The drive wheels of a light robot vacuum need tyres, 200,000 a year. The rim is 39 across and 14 wide, with a ridge round its middle 0.7 high, 3.2 wide at its foot and 1.8 on top. The wheel should roll at a diameter of about 45, inside an arch of radius 24. Each tyre carries about 2.5 N and has to push with 2 N on smooth floors, which may be dusty or damp from a mop. It must stay on the rim without glue.

Pushing 2 N under a load of 2.5 N takes a friction of 0.8, so the tyre is soft natural rubber, pressed and cured in a mould of two halves and a core. It reaches 0.8 on clean, dry floors only. On dusty or damp ones about 0.5 is left, which pushes with 1.25 N, 0.75 short of the need. To push with 2 N there, each tyre must carry 4 N. No rubber can be relied on for 0.8 on such floors, and the robot's 700 g, even if all of it stood on the two drive wheels, would put only 3.4 N on each. So the need isn't met within the brief, and the lead engineer has to choose: about 155 g of ballast over each wheel, which adds the missing 1.5 N and brings the robot to about 1.01 kg, or a push of only 1.25 N on dusty and damp floors. Only the ballast meets the need. The tyre is the same with either.

It is moulded with an inside diameter of 38.1 and stretched by 0.9 onto the rim. That tension grips, and a groove round the inside drops over the rim's ridge and keeps the tyre from walking off sideways.

The outside is 45 as moulded, which leaves about 3.4 of rubber. Stretched on the rim it grows to about 45.8, and clears the arch by 1.1. The edges are bevelled by 0.6.

Two rows of 30 notches, 1.5 wide and 0.9 deep, give dust and water somewhere to go. The rows are staggered by half a pitch, so that one row's block rolls on while the other's notch passes. Each notch runs out to the tyre's side, so the mould halves, which meet between the rows, pull straight off. The tyre is then stretched by 4% to bring it off the core, whose ridge forms the groove.

The part in CadQuery (millimetres):

```python
"""Tyre. As moulded, before it is stretched on its rim."""

import cadquery as cq

SIDES = (1, -1)  # the tyre's two sides, along z
WHEEL_D = 45
WHEEL_WIDE = 14
RIM_D = 39
TREADS = 30
TYRE_STRETCH = 0.9


def rim_profile(grow=0.0):
    """The tyre's seat, with a ridge that keeps it on."""
    r, half = RIM_D / 2 + grow, WHEEL_WIDE / 2
    return [(r - 0.07, -half), (r, -1.6), (r + 0.7, -0.9), (r + 0.7, 0.9), (r, 1.6), (r - 0.07, half)]


half, r = WHEEL_WIDE / 2, WHEEL_D / 2
tyre = (
    cq.Workplane("XZ")
    .polyline([*rim_profile(-TYRE_STRETCH / 2), (r - 0.6, half), (r, half - 0.6), (r, 0.6 - half), (r - 0.6, -half)])
    .close()
    .revolve(360, (0, 0), (0, 1))
)
for s in SIDES:  # two staggered rows of tread
    tread = cq.Workplane("XY").polarArray(r, 90 / TREADS * s, 360, TREADS).rect(1.8, 1.5).extrude(s * half)
    tyre = tyre.cut(tread)

result = tyre
```
